Four slim braces keep a drone's landing legs from swinging fore and aft. Each runs from a collar on the leg up to a clamp on the payload rail. You design the rod. The joints at its ends are bought.

Those joints are ball links, whose ball centres sit 174.9 mm apart. Each link's shank ends 17 mm from its ball's centre and has an M3 thread, 9.5 mm deep. The length must be adjustable a little at assembly.

When a skid drags on landing, a brace sees up to 70 N, pushing or pulling. It stands in the open, near damp grass, and should look thin beside the leg. Yearly need: 8,000.

Push decides this rod, since a thin brace buckles before it yields. Steel is stiff for its thickness, and wire of stainless steel 304 takes a rolled thread and needs no coat. S235 wire is cheaper, but blackening alone won't keep it from rusting near damp grass.

M3 threads are rolled, which raises the crest above the blank. Wire of 2.7 mm therefore gives a full 3 mm thread with no turning. As a pinned strut 175 mm long, it buckles at π² × 200,000 × 2.6/175² = 168 N, 2.4 times the load.

The rod is 157 mm long, which puts 8 mm of thread into each link and leaves 1.5 mm at the bottom for adjustment. The thread runs 11 mm from each end, so 3 mm shows outside the link. The wire is straightened, cut and rolled, and stays bare.

CAD program (CadQuery, mm):

```python
"""Stay."""

import math
import cadquery as cq

TRACK = 415
SPLAY = 16.5
BUFFER_D = 22
LEG = cq.Location((TRACK / 2, 0, BUFFER_D / 2), (0, 1, 0), -SPLAY)
COLLAR_AT = 198
RAIL_SPACING = 155
RAIL_Z = 307.5
RAIL_IN_LEG = (LEG.inverse * cq.Location((RAIL_SPACING / 2, 0, RAIL_Z))).toTuple()[0]
CLAMP_REACH = 12
LINK_L = 17
LINK_THREAD = 8
STAY_Y = 141
LUG_Y = 6
STAY_WIRE = 2.7  # stainless steel 304, left bare
STAY_RUN, STAY_RISE = STAY_Y - LUG_Y, RAIL_IN_LEG[2] - CLAMP_REACH - COLLAR_AT
STAY_SPAN = math.hypot(STAY_RUN, STAY_RISE)
STAY_L = round(STAY_SPAN - 2 * (LINK_L - LINK_THREAD))

stay = (
    cq.Workplane("XY")
    .cylinder(STAY_L, STAY_WIRE / 2)
    .pushPoints([(0, 0, s * (STAY_L - LINK_THREAD - 3) / 2) for s in (1, -1)])
    .cylinder(LINK_THREAD + 3, 1.5)
)

result = stay
```
